- **Job:** the body of a wooden push-along cat for children from twelve months. It is the figure, the handle and the carrier of two turning axles. One side needs a face.
- **Datum:** centre of the front axle; the head end is forward.
- **Axles:** 8 mm wooden rods, 7.95 to 8.05 mm. The rear one is 88 mm behind the front one, parallel and level. Both must turn freely in damp air.
- **Wheels:** 44 mm across, outside the body on both sides. Their 14 mm hub faces are 21.5 mm apart and rub on the body; leave 0.5 to 1.0 mm of play a side.
- **Room:** up to 108 mm above the axles and 138 mm behind the datum. The floor is 22 mm below; clear it by 5 mm.
- **Loads:** 111 N down on the back; 90 N pull on anything that can be gripped, sideways included.
- **Mass:** under 150 g.
- **Use:** chewed, dropped, wiped. No small parts or sharp edges.
- **Quantity:** 2,000 a year.

The hub faces settle the thickness: a 20 mm board between faces 21.5 mm apart leaves 0.75 mm a side. It is solid beech, routed, sanded and oiled, and weighs about 126 g.

Grain runs from head to tail, so the upright parts are kept broad. The tail is about 32 mm wide. A 90 N sideways pull at its top puts about 3 MPa across the grain just above the rear bore, where beech tears at about 7 MPa. That margin needs a test.

The bores are 9 mm, 1 mm over the axles, with 0.5 mm chamfers that lead the axles in. The feet reach 14 mm below them, leaving 9.5 mm of wood and 7.5 mm of floor clearance with the body resting on its axles.

Inside corners are R5 or more to suit a router cutter, and both faces get a 3 mm round-over. The face is engraved 1.5 mm deep, so there are no eyes to pull off.

The part in FreeCAD (millimetres):

```python
"""Body. Lies on its far side, with the front bore at the origin."""

import math

import FreeCAD as App
import Part
from FreeCAD import Vector

BODY_T = 20
EDGE_R = 3
WHEELBASE = 88
BORE_D = 9  # running fit on 8 mm dowel
BORE_CHAMFER = 0.5  # leads the axle in and leaves a clean rim for the boss
BORES = [(0, 0), (WHEELBASE, 0)]
FOOT_R = 14  # soles lie this far under the bores
HEAD_X = 15.5  # centre line of ears and face
EAR_X, EAR_Y, EAR_R = 22.5, 84.5, 5
BROW_X, BROW_Y, BROW_R = 10.5, 73.5, 5
TAIL_Y, TAIL_R = 91.5, 16
OUTLINE = [  # corners, clockwise: x and y from the front bore, radius
    (-20.5, -FOOT_R, FOOT_R),  # front paw
    (-0.5, 41.5, 9),  # throat
    (-11, 55, 20),  # cheek
    (HEAD_X - EAR_X, EAR_Y, EAR_R),
    (HEAD_X - BROW_X, BROW_Y, BROW_R),
    (HEAD_X + BROW_X, BROW_Y, BROW_R),
    (HEAD_X + EAR_X, EAR_Y, EAR_R),
    (42, 58, 8),  # nape
    (66, 63, 60),  # back
    (86, 60, 7),  # root of the tail
    (89, TAIL_Y, TAIL_R),
    (124, TAIL_Y, TAIL_R),
    (104, -FOOT_R, FOOT_R),  # hind heel
    (69.5, -FOOT_R, FOOT_R),  # hind paw
    (75.5, 39.5, 8),  # arch between the legs
    (9, -FOOT_R, FOOT_R),  # front heel
]
LINE_W = 1.5
LINE_DEPTH = 1.5
EYE_D, EYE_SPACING, EYE_Y = 2.5, 27, 65
EYES = [(HEAD_X - EYE_SPACING / 2, EYE_Y), (HEAD_X + EYE_SPACING / 2, EYE_Y)]
NOSE = (HEAD_X, 61)
NOSE_L, NOSE_ANGLE = 4.5, 22
MOUTH_R = EYE_SPACING / 4

corners = [Vector(x, y, 0) for x, y, _ in OUTLINE]
arcs = []  # start, middle and end of each rounded corner
for i, (_, _, radius) in enumerate(OUTLINE):
    corner = corners[i]
    back = (corners[i - 1] - corner).normalize()
    ahead = (corners[(i + 1) % len(corners)] - corner).normalize()
    inward = (back + ahead).normalize()
    half = back.getAngle(ahead) / 2
    setback = radius / math.tan(half)
    middle = corner + inward * (radius / math.sin(half) - radius)
    arcs.append((corner + back * setback, middle, corner + ahead * setback))
outline = []
for i, (start, middle, end) in enumerate(arcs):
    outline.append(Part.LineSegment(arcs[i - 1][2], start).toShape())
    outline.append(Part.Arc(start, middle, end).toShape())

body = Part.Face(Part.Wire(outline)).extrude(Vector(0, 0, BODY_T))
rims = [e for e in body.Edges if e.BoundBox.ZLength < 1]
body = body.makeFillet(EDGE_R, rims)

for x, y in BORES:
    body = body.cut(Part.makeCylinder(BORE_D / 2, BODY_T, Vector(x, y, 0)))
bore_rims = [
    e
    for e in body.Edges
    if isinstance(e.Curve, Part.Circle) and abs(e.Curve.Radius - BORE_D / 2) < 1e-6
]
body = body.makeChamfer(BORE_CHAMFER, bore_rims)


def engraving(curves):
    wire = Part.Wire([c.toShape() for c in curves])
    return Part.Face(wire).extrude(Vector(0, 0, -LINE_DEPTH))


eyes = [
    Part.makeCylinder(EYE_D / 2, LINE_DEPTH, Vector(x, y, BODY_T - LINE_DEPTH))
    for x, y in EYES
]
nose = Vector(*NOSE, BODY_T)
lines = []
for angle in (NOSE_ANGLE, 180 - NOSE_ANGLE):
    a = math.radians(angle)
    along = Vector(math.cos(a), math.sin(a), 0)
    tip = nose + along * NOSE_L
    cap = along * (LINE_W / 2)
    side = Vector(-cap.y, cap.x, 0)
    lines.append(
        engraving(
            [
                Part.LineSegment(nose - side, tip - side),
                Part.Arc(tip - side, tip + cap, tip + side),
                Part.LineSegment(tip + side, nose + side),
                Part.Arc(nose + side, nose - cap, nose - side),
            ]
        )
    )
r_out, r_in = MOUTH_R + LINE_W / 2, MOUTH_R - LINE_W / 2
for side in (-1, 1):
    centre = nose + Vector(side * MOUTH_R, 0, 0)
    points = [
        centre + Vector(x, y, 0)
        for x, y in (
            (-r_out, 0),
            (0, -r_out),
            (r_out, 0),
            (MOUTH_R, LINE_W / 2),
            (r_in, 0),
            (0, -r_in),
            (-r_in, 0),
            (-MOUTH_R, LINE_W / 2),
            (-r_out, 0),
        )
    ]
    lines.append(engraving([Part.Arc(*points[i : i + 3]) for i in (0, 2, 4, 6)]))
face = lines[0].multiFuse(lines[1:] + eyes).removeSplitter()

result = body.cut(face)
Part.show(result)
```
